- Joins a laser cladding head to a robot's tool flange. The head must come off and go back without losing its position, while this part stays on the robot.
- Datum: centre of the flange's face; z is up.
- Flange (ISO 9409-1-50-4-M6): a 31.5 mm pilot bore 6 mm deep, four M6 threads on a 50 mm circle on the diagonals, and a 6 mm pin at z = 25 standing 8 mm out.
- The head's flat back stands parallel, 12 mm in front of the flange. It has holes for M6 screws at x = ±44, z = 24 and −31, and 6 mm dowel bores at x = ±44, z = 0. It covers about 110 x 77 mm.
- Load: 12 kg with its centre some 80 mm out; 36 N m peak twist.
- 200 a year.

Two screw patterns share 12 mm of depth, so they mustn't get in each other's way. The flange's screws lie on the 50 mm circle and the head's at ±44 mm, outside it. The flange screws' heads sink into bores 6.5 mm deep, which leaves 5.5 mm under them and lets the head's back lie flat across.

The plate is milled from 6061 block, 108 x 74 mm, tumbled and anodised. The payload's moment is 118 N × 0.08 m = 9.4 N m, little for a plate this thick, and aluminium spares the wrist some mass.

Position comes from pins and pilots, not from screws. A boss 31.46 mm across and 4 mm high enters the flange's bore, and a 6.03 mm hole, 8.5 mm deep, takes its pin. At 36 N m that pin sees 36 / 0.025 = 1.4 kN at most, before friction helps.

On the head's side two reamed 6 mm holes, 88 mm apart, hold pressed dowels. They stay in the plate when the head comes off. Four M6 threads go right through.

The model, in build123d:

```python
"""Adapter plate. The origin lies on the laser's beam, level with the flange's centre; y points to the robot, and the flange's face is at y = 80."""

import math
from build123d import *

Y = Vector(0, 1, 0)
Z = Vector(0, 0, 1)
HEAD_OUT = 80  # tool flange to beam
SLIP = 0.04
ADAPTER = 12
PITCH = {3: 0.5, 4: 0.7, 5: 0.8, 6: 1, 8: 1.25, 10: 1.5, 12: 1.75}
CLEAR = {3: 3.4, 4: 4.5, 5: 5.5, 6: 6.6, 8: 9, 10: 11, 12: 13.5}


def polar(r, angle):
    return r * math.cos(math.radians(angle)), r * math.sin(math.radians(angle))


def across(way, height=0):
    """The sketch plane square to a main axis: (y, z) for X, (x, z) for Y, (x, y) for Z."""
    return Plane.YZ.offset(height) if abs(way.X) > 0.5 else Plane.XZ.offset(-height) if abs(way.Y) > 0.5 else Plane.XY.offset(height)


def spots(way, height, points):
    return [across(way, height).from_local_coords(p) for p in points]


def corners(u, v, r=None, centre=(0, 0)):
    return [(centre[0] + a * u, centre[1] + b * v) + ((r,) if r else ()) for a, b in ((1, -1), (1, 1), (-1, 1), (-1, -1))]


def ring(centre, way, pcd, count, start=0):
    angles = count if isinstance(count, tuple) else [start + 360 * k / count for k in range(count)]
    return [Vector(centre) + p for p in spots(way, 0, [polar(pcd / 2, a) for a in angles])]


def put(at, way=Z, turn=0):
    """A piece's z along way, and its x at the angle turn in the sketch plane."""
    toward = across(way).from_local_coords(polar(1, turn))
    return Plane(Vector(at), toward - way * toward.dot(way), way).location


ADAPTER_Y = HEAD_OUT - ADAPTER
HEAD_SCREWS, HEAD_DOWELS = spots(Y, ADAPTER_Y, corners(44, 27.5, centre=(0, -3.5))), ring(Y * ADAPTER_Y, Y, 88, 2)
FEATURES = []


def enter(kind, **sizes):
    FEATURES.append(dict(sizes, kind=kind))


def belt(circles, inset=0):
    """The outline that a belt takes anticlockwise round circles (u, v, r); a negative r is a hollow."""
    discs = [(Vector(u, v), r - inset) for u, v, r in circles]
    if len(discs) == 1:
        return Face(Wire.make_circle(discs[0][1], Plane(discs[0][0])))
    normals = [math.degrees(math.atan2((b - a).Y, (b - a).X) - math.acos((p - q) / (b - a).length)) for (a, p), (b, q) in zip(discs, discs[1:] + discs[:1])]
    edges = []
    for k, (centre, r) in enumerate(discs):
        sweep = (normals[k] - normals[k - 1]) % 360 - 360 * (r < 0)
        arc = [centre + polar(r, normals[k - 1] + sweep * f) for f in (0, 0.5, 1)]
        after, r_after = discs[(k + 1) % len(discs)]
        edges += [Edge.make_three_point_arc(*arc), Edge.make_line(arc[2], after + polar(r_after, normals[k]))]
    return Face(Wire(edges))


def polygon(points):
    return Face(Wire.make_polygon([Vector(*p) for p in points]))


def spun(profile):
    """The solid that a closed profile of (diameter, z) or (diameter, z, corner radius) sweeps about z."""
    points = [p for k, p in enumerate(profile) if p[:2] != profile[k - 1][:2]]
    section = polygon([(p[0] / 2, p[1]) for p in points])
    for d, z, r in (p for p in points if len(p) == 3):
        section = section.fillet_2d(r, [section.vertices().sort_by_distance((d / 2, z))[0]])
    return Solid.revolve(Plane.XZ * section, 360, Axis.Z)


def revolved(profile, places=(Location(),), mode=Mode.ADD):
    body = spun(profile)
    add([place * body for place in places], mode=mode)


def contoured(way, outline, floor, depth):
    """Takes away all that lies outside the outline, from the floor toward way."""
    face = across(way, floor) * outline
    enter("contour", face=face, way=way, depth=depth)
    extrude(across(way, floor) * Face(Wire.make_circle(300), [outline.outer_wire()]), depth, dir=way, mode=Mode.SUBTRACT)


def block(low, high):
    enter("block", low=low, high=high)
    with Locations(low):
        Box(*(Vector(high) - Vector(low)), align=Align.MIN)


def holes(points, way, profile):
    revolved([(0, profile[0][1]), *profile, (0, profile[-1][1])], [put(p, way) for p in points], Mode.SUBTRACT)


def point(d, depth, tip=140):
    """The bottom that a drill leaves."""
    return [(d, -depth), (0, -depth - d / 2 * math.tan(math.radians(90 - tip / 2)))]


def bored(points, way, d, depth, above=0, fit=False):
    """Flat-bottomed bores; a fit has a lead-in and is H7, or N7 where it is drawn under size."""
    points = points if isinstance(points, list) else [Vector(points)]
    enter("bore", points=points, way=way, d=d, depth=depth, above=above, fit=fit)
    holes(points, way, ([(d + 1, 0), (d, -0.5)] if fit else [(d, above)]) + [(d, -depth)])


def drilled(points, way, d, depth, blind=False, above=0, tip=140):
    enter("drill", points=points, way=way, d=d, depth=depth, blind=blind, above=above)
    holes(points, way, [(d, above), *point(d, depth + (not blind), tip)])


def reamed(points, way, d, depth):
    enter("ream", points=points, way=way, d=d, depth=depth)
    holes(points, way, [(d, 0), (d, -depth), (d - 0.2, -depth), *point(d - 0.2, depth + 1)])


def tapped(points, way, size, depth, through=False, pitch=None, above=0):
    pitch = pitch or PITCH[size]
    core, depth = round(size - pitch + 0.01, 1), depth + 2 * pitch * through
    enter("tap", points=points, way=way, d=size, pitch=pitch, core=core, depth=depth, drill=depth + 2 * pitch, above=above)
    holes(points, way, [(size, above), (size, -depth), (core, -depth), *point(core, depth + 2 * pitch)])


with BuildPart() as plate:
    block((-54, ADAPTER_Y, -40), (54, HEAD_OUT + 4, 34))
    contoured(Y, belt([(0, 0, (31.5 - SLIP) / 2)]), HEAD_OUT, 4)  # pilot of ISO 9409-1-50-4-M6
    reamed([Vector(0, HEAD_OUT, 25)], Y, 6.03, 8.5)
    screws = ring(Y * ADAPTER_Y, Y, 50, 4, 45)
    bored(screws, -Y, 11, 6.5)
    drilled(screws, -Y, CLEAR[6], ADAPTER)
    tapped(HEAD_SCREWS, -Y, 6, ADAPTER, through=True)
    reamed(HEAD_DOWELS, -Y, 6, 8)

result = plate.part
```
